A moulding hides the joint between upper panel and removable skirt across the front and back of a robot's cabinet.

- The cabinet is 580 mm wide. Panel and skirt are flush, and they meet on a level line.
- At both corners it meets a moulding that runs along the cabinet's side, which will be given the profile chosen here.
- The skirt is removed by sliding it down, then outward. It has 15 mm to the floor.
- The moulding stays on the cabinet when the skirt comes off.
- The public brushes past: no sharp edges.
- It gets white paint.
- Make two a year.

The skirt's drop of 15 mm limits how far the moulding may hang over it. I make the bead 16 mm high and centre it on the joint, so that it covers 8 mm of skirt and frees it with room to spare. Glue goes on the panel's half only.

It stands 12 mm proud: a flat 4 mm base, then a full 8 mm radius, which leaves no edge along its length to catch a sleeve. Pine glues and paints well, and a strip of it is quickly rounded on the router.

Both ends are mitred at 45°, so the back is 580 mm long and the front is cut 12 mm longer at each end to meet the side mouldings. The mitres are cut after the rounding. With plain mitres the noses of two mouldings would meet in a sharp 90° corner, and that would miss the need for no sharp edges. So each corner is part of a ball with the profile's own radius of 8 mm, which runs smoothly into both mouldings. It takes 3.3 mm off the corner's tip, and leaves this piece 599.3 mm long. Once both are glued on, each corner is filed and sanded to that shape, before the paint. I ask the side moulding's designer to draw the same 8 mm ends.

CAD program (OpenSCAD, mm):

```openscad
// End bead, lying on its back: x runs along the joint, y is up from it, and z points out from the cabinet.

$fn = 96;

WIDTH = 580;
BEAD_H = 16;
BEAD_PROUD = 12;

length = WIDTH;

reach = length / 2 + BEAD_PROUD;
turn = reach - BEAD_H / 2;  // from here the half round turns the corner
axis_z = BEAD_PROUD - BEAD_H / 2;  // height of the half round's centre

mitres = [
    [-length / 2, 0],
    [length / 2, 0],
    [reach + 1, BEAD_PROUD + 1],
    [-reach - 1, BEAD_PROUD + 1]
];

// A ball with its poles on the y axis
module ball(r) {
    rotate([90, 0, 0])
        rotate_extrude()
            intersection() {
                circle(r);
                translate([0, -r]) square([r, 2 * r]);
            }
}

module bead() {
    intersection() {
        hull() {
            // the straight sides run below the back, where the mitres trim them
            cube([2 * turn, BEAD_H, 2 * axis_z], center = true);
            // half of each round corner, sanded after gluing; the side moulding has the other half
            for (e = [-1, 1])
                translate([e * turn, 0, axis_z]) ball(BEAD_H / 2);
        }
        rotate([90, 0, 0])
            linear_extrude(2 * BEAD_H, center = true)
                polygon(mitres);
    }
}

bead();
```
